For the long glass wall of a walk-in store we need the horizontal member that holds the panes. It is used twice, as the sill on the floor and, turned over, as the head rail: 40 a year.

Take x = 0 at one end, on the member's own axis.

- Corner posts stand at both ends, with faces 2,760 mm apart. Each sends one M8 screw along the axis.
- A 50 mm post stands on the member at x = 1,380, its M8 core thread on the axis. That screw must come from the member's side, on a heavy washer 21 mm across and 4 thick.
- Glass is 8 mm, held in a rubber channel 11 wide and 13 deep. Four panes of 27.5 kg stand in the wall.
- The posts' joints leave 40 mm for the member's height and width.

Someone may lean on the head rail with 300 N, midway between posts. The room is dry, and the frame is seen from both sides.

The same section is needed along 2.76 m, with a groove for glass and threads at the ends. An extrusion in 6063-T6 gives all of that at once; it is then only sawn, drilled, tapped and powder coated.

The section is 40 mm square. An 11 mm slot in the top takes the rubber channel. The bottom has the same slot, which keeps the section symmetric but holds no glass: turned over as head rail, the piece takes the panes in the same slot as before. A core in the middle is tapped M8, 22 mm deep, at each end.

At x = 1,380 a 15 mm hole from the far side lets the M8 screw's head in. It bears on the heavy washer, which bridges the slot.

The closed side walls are 5.5 mm thick and take the leaning load. Alone they give 6,500 mm³, so even if the middle post gave no help, 300 N halfway along would make only 300 x 2,760 / 4 / 6,500 = 32 MPa. As sill it lies on the floor, which carries the glass.

The part in FreeCAD (millimetres):

```python
"""Right rail. As the sill; turned over, it is the top rail.

x runs from 35 to 2795 here: the brief's x = 0 lies at 35, and the middle post at 1415.
"""

import FreeCAD as App
import Part
from FreeCAD import Vector

UP = Vector(0, 0, 1)
LEFT = Vector(-1, 0, 0)
RIGHT = Vector(1, 0, 0)
PITCH = {2.5: 0.45, 3: 0.5, 4: 0.7, 5: 0.8, 6: 1, 8: 1.25, 10: 1.5}
CLEARANCE = {2.5: 2.9, 3: 3.4, 4: 4.5, 5: 5.5, 6: 6.6, 8: 9, 10: 11}


def mid(span):
    return (span[0] + span[1]) / 2


def size(span):
    return span[1] - span[0]


KEY_HOLE, CORE_THREAD_L = {6: 11.5, 8: 15}, 22
SILL_Y = 10
ROOM_Y = (SILL_Y, 2820)
CORNER = 50
RAIL = 40
GLASS_SLOT = 11
RIGHT_POST_Y = mid(ROOM_Y)
SIDE_SPAN = (ROOM_Y[0] + CORNER / 2, ROOM_Y[1] - CORNER / 2)

PROFILE_WALL = 3
PROFILE_LAND = 5.5  # The wall of the two closed faces, which is thick enough to be tapped.
PROFILE_THREAD = 8


def rounds(d, starts, way, length):
    """Cylinders that start at the points and run along the way."""
    return [Part.makeCylinder(d / 2, length, start, way) for start in starts]


def chamber(span, inside):
    """The chamber above the core, along x, out to the inside of its wall."""
    boss, web = PROFILE_THREAD * 0.75, 1.3
    half = inside - web - 2.5
    points = [
        (web - boss, boss),
        (-half, inside - 2.5),
        (-half, inside),
        (half, inside),
        (half, inside - 2.5),
        (boss - web, boss),
    ]
    corners = [Vector(span[0], y, z) for y, z in points]
    face = Part.Face(Part.makePolygon(corners + corners[:1]))
    return face.extrude(RIGHT * size(span))


def slotted_profile(span):
    """Extruded section with a screw core and four chambers; the two above and below are open as slots."""
    length = size(span)
    bar = Part.makeBox(length, RAIL, RAIL, Vector(span[0], -RAIL / 2, -RAIL / 2))
    bar = bar.makeFillet(1.5, [e for e in bar.Edges if abs(e.Length - length) < 1e-6])

    open_chamber = chamber(span, RAIL / 2 - PROFILE_WALL)
    closed_chamber = chamber(span, RAIL / 2 - PROFILE_LAND)
    slot = Part.makeBox(length, GLASS_SLOT, 2 * PROFILE_WALL + 1,
                        Vector(span[0], -GLASS_SLOT / 2, RAIL / 2 - PROFILE_WALL - 0.5))
    for shape, angle in (
        (open_chamber, 0), (open_chamber, 180),
        (closed_chamber, 90), (closed_chamber, 270),
        (slot, 0), (slot, 180),
    ):
        bar = bar.cut(shape.rotated(Vector(0, 0, 0), RIGHT, angle))

    core_d = PROFILE_THREAD - PITCH[PROFILE_THREAD]
    return bar.cut(Part.makeCylinder(core_d / 2, length, Vector(span[0], 0, 0), RIGHT))


def key_holes(axis_points, way):
    """Holes through a profile for the joining screws, whose heads bear inside the wall that lies along the way."""
    starts = [p - way * (RAIL / 2) for p in axis_points]
    return (rounds(KEY_HOLE[PROFILE_THREAD], starts, way, RAIL - PROFILE_WALL)
            + rounds(CLEARANCE[PROFILE_THREAD], starts, way, RAIL))


def core_threads(ends):
    """Threads in a profile's core, from (point, way) at its ends."""
    return [Part.makeCylinder(PROFILE_THREAD / 2, CORE_THREAD_L, start, way) for start, way in ends]


def glazing_rail(span, posts, way):
    """Along x, about its own axis, with a slot above and below; its posts stand along the way."""
    rail = slotted_profile(span)
    bores = core_threads([(Vector(span[0], 0, 0), RIGHT), (Vector(span[1], 0, 0), LEFT)])
    bores += key_holes([Vector(x, 0, 0) for x in posts], way)
    for bore in bores:
        rail = rail.cut(bore)
    return rail.removeSplitter()


result = glazing_rail(SIDE_SPAN, [RIGHT_POST_Y], UP)
Part.show(result)
```
